This is the large gear of the first reduction in a robot's forearm-roll drive. Datum: the outer face of the bearing inner ring against which the gear is clamped. That ring, 12 mm in the bore and 18.4 mm across, takes up to 2.5 kN of the shaft's thrust through the gear.

The shaft is 12 mm, ends at 20 mm and is tapped M4. Its 4 mm wide key runs from 2 to 18 mm and stands 1.5 mm proud. The driving pinion has 48 teeth, module 1, 20° pressure angle, at 84 mm centres, with its teeth from 10.5 to 20.5 mm.

A fixed plate with a 27 mm hole reaches up to 3.5 mm. One screw head on it, under the gear's rim, reaches 8.5 mm.

Torque peaks at 5.1 Nm, reversing, at up to 1,870 rpm, in oil. Starts are constant, so inertia matters. 1,500 a year.

At 84 mm centres the wheel has 2 × 84 − 48 = 120 teeth. The tooth force is only 5.1 / 0.060 = 85 N, so wear decides the material: 16MnCr5, hobbed and case-hardened, with a ground bore to run true.

The 10 mm toothed disc stands on a 21 mm hub, 10.5 mm high. That puts it level with the pinion and 2 mm above the screw head, while the hub passes the plate's hole with 3 mm a side. The hub's first millimetre is turned down to 17 mm, so it bears within the inner ring's shoulder: 2.5 kN on about 86 mm² is 29 MPa.

Six 24 mm holes on a 66 mm circle take out about 0.2 kg, nearly a quarter of the disc. They leave 9 mm spokes and almost 14 mm of steel under the teeth.

At 20.5 mm long, the gear stands 0.5 mm proud of the shaft, so the end screw clamps it.

CAD program (CadQuery, mm):

```python
"""J4 wheel."""

import math
import cadquery as cq

BACKLASH = 0.05  # of the module, on each gear
KEY = (4, 1.5)  # DIN 6885 for a 12 mm shaft: width, height above it
module, teeth, face, bore, hub, hub_h = 1, 120, 10, 12, 21, 10.5
pitch = module * teeth
height = hub_h + face


def polar(radius, angle):
    return radius * math.cos(math.radians(angle)), radius * math.sin(math.radians(angle))


def turned(profile):
    """Revolves (radius, height) points about the Z axis."""
    return cq.Workplane("XZ").polyline(profile).close().revolve(360, (0, 0, 0), (0, 1, 0))


def keyway_reach(shaft):
    return shaft / 2 + KEY[1] + 0.2


def flank(module, teeth, backlash):
    """Radius and half angle (degrees) of an involute tooth: at the root, halfway up its flank and at the tip."""
    pitch, pressure = module * teeth / 2, math.radians(20)
    base, root, tip = pitch * math.cos(pressure), pitch - 1.25 * module, pitch + module

    def involute(a):
        return math.tan(a) - a

    def half(r):
        return math.degrees((math.pi * module / 2 - backlash) / (2 * pitch) + involute(pressure) - involute(math.acos(base / r)))

    return [(r, half(r)) for r in (root, (root + tip) / 2, tip)]


def gear_face():
    shape, step = flank(module, teeth, BACKLASH * module), 360 / teeth
    outline = cq.Workplane("XY", origin=(0, 0, hub_h))
    for k in range(teeth):
        up = [polar(r, k * step - a) for r, a in shape]
        down = [polar(r, k * step + a) for r, a in shape]
        outline = outline.moveTo(*up[0]) if k == 0 else outline.lineTo(*up[0])
        outline = outline.threePointArc(up[1], up[2]).lineTo(*down[2]).threePointArc(down[1], down[0])
    return outline.close()


# A hub with a narrow land that bears on the inner ring only, and the toothed disc.
land, lead = bore + 5, 0.2
hub_profile = [
    (0, 0),
    (land / 2 - lead, 0),
    (land / 2, lead),
    (land / 2, 1),
    (hub / 2 - lead, 1),
    (hub / 2, 1 + lead),
    (hub / 2, hub_h),
    (0, hub_h),
]
part = gear_face().extrude(face).union(turned(hub_profile))

# bore, with a lead-in at each end
lead_in = 0.3
bore_profile = [
    (0, 0),
    (bore / 2 + lead_in, 0),
    (bore / 2, lead_in),
    (bore / 2, height - lead_in),
    (bore / 2 + lead_in, height),
    (0, height),
]
part = part.cut(turned(bore_profile))

keyway = cq.Workplane("XY").box(keyway_reach(bore), KEY[0], height, centered=(False, True, False))
part = part.cut(keyway)

wheel_holes = (
    cq.Workplane("XY")
    .polarArray(0.55 * pitch / 2, 30, 360, 6)
    .circle(round(pitch / 10))
    .extrude(50, both=True)
)
result = part.cut(wheel_holes)
```
